Over an image sensor, 10.7x9.5 mm and 1.2 high, a small camera needs its M12x0.5 wide-angle lens held in focus, with dust and stray light kept out. Taking the board's face under the sensor's centre as datum, the lens's rear end comes 5.6 mm above the board and its 14 mm head starts at 16.6; an infrared filter, 10.5x10.5x0.3, goes between lens and sensor, and two 1.6x6 screws come through the 0.8 mm board at y=±9. The lens is turned to focus, then glued; it weighs 5.5 g, so a 100 g knock puts 5.4 N on it about 15 mm up, and a metal part comes within 2.1 mm of the y axis below y=-7.6. Yearly need: 100,000.

Focus must survive heat and knocks, so the material is black glass-filled PBT, stiffer and steadier than unfilled plastic. It is moulded with a plain drafted bore, then sized and tapped, which gives the thread an even diameter.

The holder is 11 mm high with 6 mm of thread. The lens engages 5.4 mm and can still go 0.6 further in. A 10° turn moves it 0.014 mm. A bore 1 mm deeper than the thread gives the tap its run-out.

Below, a 12x12 chamber, 2.2 high, covers the sensor. The filter is bonded under its ceiling, round a 9 mm aperture that leaves it a 0.75 ledge, and stays 0.7 above the sensor.

Two ears, 3.7 wide and 5.2 high, use the screws' full length and pass the metal part. In the knock the 14.4 mm base tips about its edge: 5.4 × 15/7.2 = 11 N, under 6 N per screw.

CAD program (CadQuery, mm):

```python
"""Lens holder. Stands on the board at z = 0, with the lens toward +z."""

from math import radians, tan
import cadquery as cq

DRAFT = 0.5
PCB = 0.8
LENS_THREAD, LENS_PITCH = 12, 0.5  # M12 x 0.5 board-lens mount
HOLDER_W, HOLDER_H, HOLDER_BASE, THREAD_L, EAR_PITCH = 14.4, 11, 3.6, 6, 18
TAP_DRILL, BORE_L = LENS_THREAD - LENS_PITCH, THREAD_L + 1
CHAMBER = 12
CHAMBER_H = 2.2
APERTURE = 9
SCREW_L = 6
PILOT = 1.35
BOSS_D = 3.7

tapped = True

ears = [(0, s * EAR_PITCH / 2) for s in (-1, 1)]
bottom = cq.Workplane("XY")
top = cq.Workplane("XY", origin=(0, 0, HOLDER_H))

base = bottom.placeSketch(
    cq.Sketch().rect(HOLDER_W, HOLDER_W).vertices().fillet(1.5)
).extrude(HOLDER_BASE, taper=DRAFT)
barrel = (
    cq.Workplane("XY", origin=(0, 0, HOLDER_BASE))
    .circle((HOLDER_W - 0.1) / 2)
    .extrude(HOLDER_H - HOLDER_BASE, taper=DRAFT)
)
bosses = bottom.slot2D(EAR_PITCH + BOSS_D, BOSS_D, 90).extrude(SCREW_L - PCB, taper=DRAFT)
holder = base.union(barrel).union(bosses)

chamber = bottom.placeSketch(
    cq.Sketch().rect(CHAMBER, CHAMBER).vertices().fillet(0.5)
).extrude(CHAMBER_H)
holder = holder.cut(chamber)
holder = holder.cut(bottom.circle(APERTURE / 2).extrude(HOLDER_H))
holder = holder.cut(top.circle((TAP_DRILL - 0.2) / 2).extrude(-BORE_L, taper=DRAFT))
if tapped:
    holder = holder.cut(top.circle(TAP_DRILL / 2).extrude(-BORE_L))
    holder = holder.cut(top.circle(LENS_THREAD / 2).extrude(-THREAD_L))

cone = (
    cq.Workplane("XZ", origin=(0, 0, HOLDER_H - BORE_L))
    .lineTo(TAP_DRILL / 2 - (0 if tapped else 0.2), 0)
    .lineTo(0, -TAP_DRILL / 2 * tan(radians(31)))
    .close()
    .revolve(360, (0, 0), (0, 1))
)
holder = holder.cut(cone)
holder = holder.cut(bottom.pushPoints(ears).circle(PILOT / 2).extrude(SCREW_L - PCB))

result = holder
```
